A recovery trailer's crane is steadied by box beams that slide out sideways. This part is the lower wall of the outermost box, 2240 mm long and 357 high. Two 6 mm side walls stand on it, 121 mm apart over their outsides, under an upper wall of the same section. Measured from the inner end along the centreline, a jack's 70 mm spigot passes up through it at 2165, with M12 screws at 2110, 25 to the right as one looks outward, and at 2220, 25 to the left. M16 screws from below hold a tail plate at 35, 30 to the left, and a hose reel at 2005. A sliding pad's 20 mm peg sits at 105, and an M8 screw holds the end cover. The jack pushes up with 110 kN, and the next box grips the beam 1325 mm inboard of it, with 6.5 mm between the two boxes' walls. Eight are needed yearly.

With the jack pushing up, this wall is the tension flange: 110 kN × 1.325 m = 146 kNm. Height and width are settled by the box it slides in, so thickness is what I can choose. With 20 mm above and below, the section modulus is 949,000 mm³ and the stress 154 MPa, which S355 carries.

It is a plain strip, 121 × 2240, cut by laser with its holes. The side walls stand flush with its edges. The spigot's hole is 70.3 mm and takes more than half the width, but it lies at the jack itself, where there is hardly any bending.

Only 6.5 mm separates this face from the next box, so both M16 screws are countersunk. The jack's two holes are tapped M12 right through the plate, which saves nuts inside a closed box. The peg's hole is reamed, and the end face has a blind M8 thread.

The part in FreeCAD (millimetres):

```python
"""End beam floor, where it lies in its box: Z runs outward from the inner end, and X points up from the middle of the box's height."""

import math
import FreeCAD as App
import Part
from FreeCAD import Vector

LONG, SHORT, LENGTH, FLANGE = 357, 121, 2240, 20
TAIL_RECESS = 20
TAIL_SCREW = (16, 45)
TAIL_PLATE_T = 30
TAIL_SCREW_AT = -30
REEL_D = 280
JACK_REEL_AT = 1850
PEG_D = 20
PAD_AT = 105  # distance from the tail
JACK_IN = 75
JACK_BOLTS = 110
JACK_SPIGOT = 70
END_PLATE_T = 6
END_BOLT = (8, 20)
LUG_PLAY = 0.3  # of the jack's spigot in its hole
CLEAR = {16: 17.5}  # ISO 273 holes
PITCH = {8: 1.25}
DOWN, RIGHT = Vector(0, 0, -1), Vector(1, 0, 0)


def tap_depth(size, reach):
    """Depth of a blind hole that takes a screw so far in."""
    return math.ceil(reach + 5 * PITCH[size])


def on_floor(along, across):
    """A point on the outside of the floor."""
    return Vector(-LONG / 2, across, along)


def countersunk(solid, places, size, depth):
    """Clearance holes with the cone of an ISO 10642 head."""
    head = 1.12 * size
    for place in places:
        solid = solid.cut(Part.makeCylinder(CLEAR[size] / 2, depth, place, RIGHT))
        solid = solid.cut(Part.makeCone(head, 0, head, place, RIGHT))
    return solid


JACK_AT, REEL_BAR_AT = LENGTH - JACK_IN, REEL_D / 2 + 15
JACK_BOLT_SIDES = (1, 25), (-1, -25)
holes = [(JACK_AT + s * JACK_BOLTS / 2, -v, 12) for s, v in JACK_BOLT_SIDES]

flange = Part.makeBox(FLANGE, SHORT, LENGTH, on_floor(0, -SHORT / 2))
for along, across, d in [(PAD_AT, 0, PEG_D), (JACK_AT, 0, JACK_SPIGOT + LUG_PLAY), *holes]:
    flange = flange.cut(Part.makeCylinder(d / 2, FLANGE, on_floor(along, across), RIGHT))

tail_screw = on_floor(TAIL_RECESS + TAIL_PLATE_T / 2, TAIL_SCREW_AT)
reel_screw = on_floor(JACK_REEL_AT + REEL_BAR_AT, 0)
flange = countersunk(flange, [tail_screw, reel_screw], TAIL_SCREW[0], FLANGE)

end_bolt = Vector(-(LONG - FLANGE) / 2, 0, LENGTH)
depth = tap_depth(END_BOLT[0], END_BOLT[1] - END_PLATE_T)
result = flange.cut(Part.makeCylinder(END_BOLT[0] / 2, depth, end_bolt, DOWN))
Part.show(result)
```
